The left post of a dispensing robot's bridge holds one end of the beam and leads the head's cables up from the base. Heights are from the bench; depths from its front face.

- Base frame, on its inner side: M6 threads at depths 15 and 65, heights 35 and 115; dowels at depth 40.
- Beam end, 80 mm high, centred at height 463: M6 threads at depths 37 and 66, heights 430 and 496; dowels at depth 28, same heights.
- Seven cables of 3 to 5 mm and a pair of wires enter from the base at depth 40, height 92. Most leave to the rear near height 464. One switch lead leaves on the inner side, to the beam's front, at depth 17.5, height 439.5; the pair leaves on the outer side, to the valve in the air box, at depth 28, height 446.
- An air box hangs outside on M4 screws: depths 15 and 65 at height 385, depth 15 at 470.
- A front strip takes two M3 screws, 3.5 mm outward of the post's middle, heights 446.5 and 479.5. The cover of the beam's motor takes one M4 spacer in the rear, 8.5 mm inward of the middle, height 445.
- The head pushes the beam sideways with 35 N, shared by two posts; sway 0.02 mm at most.
- Room: 30 mm wide, 85 mm deep, heights 15 to 510.
- 200 a year.

The post must be stiff sideways and hollow for cables, so I extrude it in 6063: 25 x 80 mm, with 4 mm side walls and 6 mm front and rear walls. The cavity is 17 x 68 mm. Between the bolted ends 315 mm is free; with square ends it sways 17.5 x 315³ / (12 x 69,000 x 76,300) = 0.009 mm.

M6 screws through a hollow section would squeeze it. Here the outer wall has 10.5 mm holes that let the heads through, so each screw clamps only the inner wall. Four dowel holes in that wall set the post square to base and beam.

Cables enter by a 52 x 20 mm slot and leave by a 9 x 38 mm slot in the rear wall; both have round ends for grommets. Two 7 mm holes pass a switch lead and the valve's wires. The thicker front and rear walls also hold threads at the top for a cap. It is 487 mm long and anodised.

The model, in build123d:

```python
"""Left upright."""

from build123d import *

PX = (1, 0, 0)
NX = (-1, 0, 0)
PY = (0, 1, 0)
NY = (0, -1, 0)
PZ = (0, 0, 1)
BOTH = (-1, 1)
PITCH = {3: 0.5, 4: 0.7, 5: 0.8, 6: 1}
CLEAR = {3: 3.4, 4: 4.5, 6: 6.6}
SPOT_FACE = {3: (6.5, 3.2), 4: (8, 4.4), 6: (10.5, 6.5)}
DOWEL_SLIP = 4.03
HALF_W = 235
FOOT_H = 15
GROOVE_Z = -25
PORT_Y = 33
PORT_Z = (-14, -43)
PORTS = [(s * PORT_Y, z) for s in BOTH for z in PORT_Z]
END_DOWELS = [(s * PORT_Y, -5) for s in BOTH]
RAIL_Y = 23.5
JACK_Z = 7.5
UPRIGHT_W, UPRIGHT_D, UPRIGHT_TOP, UPRIGHT_WALLS = 25, 80, 502, (4, 6)
UPRIGHT_BOLT_Z = (35, 115)
UPRIGHT_BOLTS, UPRIGHT_DOWELS = ([(y, z) for y in ys for z in UPRIGHT_BOLT_Z] for ys in ((15, 65), (UPRIGHT_D / 2,)))
BEAM_Y, BEAM_Z = 23, 463
STRIP_SCREWS = [(a * 251, 0, BEAM_Z + b * 16.5) for a in BOTH for b in BOTH]
WIRE_X, LOW_WAY, LOW_WAY_SIZE, HIGH_WAY_Z, HIGH_WAY_SIZE = -249, (40, 92), (52, 20), 464, (9, 38)
HOME_WAY, VALVE_WAY, WIRE_HOLE = (BEAM_Y - 5.5, BEAM_Z - RAIL_Y), (28, 446), 7
BOX_POSTS = [(-155, BEAM_Z - 18), (-155, BEAM_Z + 18), (-239, BEAM_Z - 18)]
AIR_MOUNTS = [(15, 385), (65, 385), (15, 470)]
DOWN = (Align.CENTER, Align.CENTER, Align.MAX)
CUT = Mode.SUBTRACT


def facing(points, way):
    return [Location(Plane(point, z_dir=way)) for point in points]


def on_z(points, z):
    return [(x, y, z) for x, y in points]


def on_x(points, x):
    return [(x, y, z) for y, z in points]


def across_x(x):
    """Sketch plane whose coordinates are y and z; it extrudes toward +X."""
    return Plane.YZ.offset(x)


def across_y(y):
    """Sketch plane whose coordinates are x and z; it extrudes toward -Y."""
    return Plane.XZ.offset(-y)


def across_z(z):
    return Plane.XY.offset(z)


def pads(plane, centres, width, height, depth, radius=0, mode=Mode.ADD):
    with BuildSketch(plane, mode=Mode.PRIVATE) as sketch:
        with Locations(*centres):
            if radius * 2 >= min(width, height):
                SlotOverall(max(width, height), min(width, height), rotation=0 if width > height else 90)
            elif radius:
                RectangleRounded(width, height, radius)
            else:
                Rectangle(width, height)
    extrude(sketch.sketch, depth, dir=plane.z_dir, mode=mode)


def drill(points, way, d, depth):
    """Holes in the face that looks along way."""
    with Locations(*facing(points, way)):
        Cylinder(d / 2, depth, align=DOWN, mode=CUT)


def sink(points, way, d, depth):
    """A 90 degree cone at the mouth of holes of diameter d."""
    with Locations(*facing(points, way)):
        Cone(d / 2, d / 2 + depth, depth, align=DOWN, mode=CUT)


def tap(points, way, size, depth):
    """Blind threads, drilled three pitches deeper."""
    drill(points, way, size, depth)
    drill(points, way, size - PITCH[size], depth + 3 * PITCH[size])


def counterbore(points, way, size, depth, head=None):
    drill(points, way, CLEAR[size], depth)
    drill(points, way, SPOT_FACE[size][0], head or SPOT_FACE[size][1])


def reamed(points, way, d, depth):
    drill(points, way, d, depth)
    sink(points, way, d, 0.3)


BEAM_BOLTS, BEAM_DOWELS, KEY_WAY = ([(BEAM_Y - z, BEAM_Z + y) for y, z in spots] for spots in (PORTS, END_DOWELS, [(0, GROOVE_Z + JACK_Z)]))
UPRIGHT_CAP_SCREWS = [(0, y) for y in (UPRIGHT_WALLS[1] / 2, UPRIGHT_D - UPRIGHT_WALLS[1] / 2)]


def upright_section():
    with BuildSketch(mode=Mode.PRIVATE) as section:
        with Locations((0, UPRIGHT_D / 2)):
            RectangleRounded(UPRIGHT_W, UPRIGHT_D, 1)
            RectangleRounded(UPRIGHT_W - 2 * UPRIGHT_WALLS[0], UPRIGHT_D - 2 * UPRIGHT_WALLS[1], 1, mode=CUT)
    return section.sketch


side = -1

x, out, wall, ends = side * (HALF_W + UPRIGHT_W / 2), (side, 0, 0), UPRIGHT_WALLS[0], UPRIGHT_WALLS[1]
with BuildPart() as post:
    extrude(across_z(FOOT_H) * upright_section(), UPRIGHT_TOP - FOOT_H)
    counterbore(on_x(UPRIGHT_BOLTS + BEAM_BOLTS, side * UPRIGHT_W / 2), out, 6, UPRIGHT_W, wall)
    reamed(on_x(UPRIGHT_DOWELS + BEAM_DOWELS, -side * UPRIGHT_W / 2), (-side, 0, 0), DOWEL_SLIP, wall)
    drill([(sx - x, y, z) for sx, y, z in STRIP_SCREWS], NY, 3, ends)
    tap(on_z(UPRIGHT_CAP_SCREWS, UPRIGHT_TOP), PZ, 3, 7)
    if side < 0:
        pads(across_x(UPRIGHT_W / 2), [LOW_WAY], *LOW_WAY_SIZE, -wall, LOW_WAY_SIZE[1] / 2, CUT)
        pads(across_y(UPRIGHT_D), [(WIRE_X - x, HIGH_WAY_Z)], *HIGH_WAY_SIZE, ends, HIGH_WAY_SIZE[0] / 2, CUT)
        drill(on_x([HOME_WAY], UPRIGHT_W / 2), PX, WIRE_HOLE, wall)
        drill(on_x([VALVE_WAY], -UPRIGHT_W / 2), NX, WIRE_HOLE, wall)
        drill(on_x(AIR_MOUNTS, -UPRIGHT_W / 2), NX, 4, wall)
        tap([(BOX_POSTS[2][0] - x, UPRIGHT_D, BOX_POSTS[2][1])], PY, 4, 7)
    else:
        # Right post only, not built here: a key passes through both walls to tighten the head's belt
        drill(on_x(KEY_WAY, UPRIGHT_W / 2), PX, WIRE_HOLE, UPRIGHT_W)

result = post.part
```
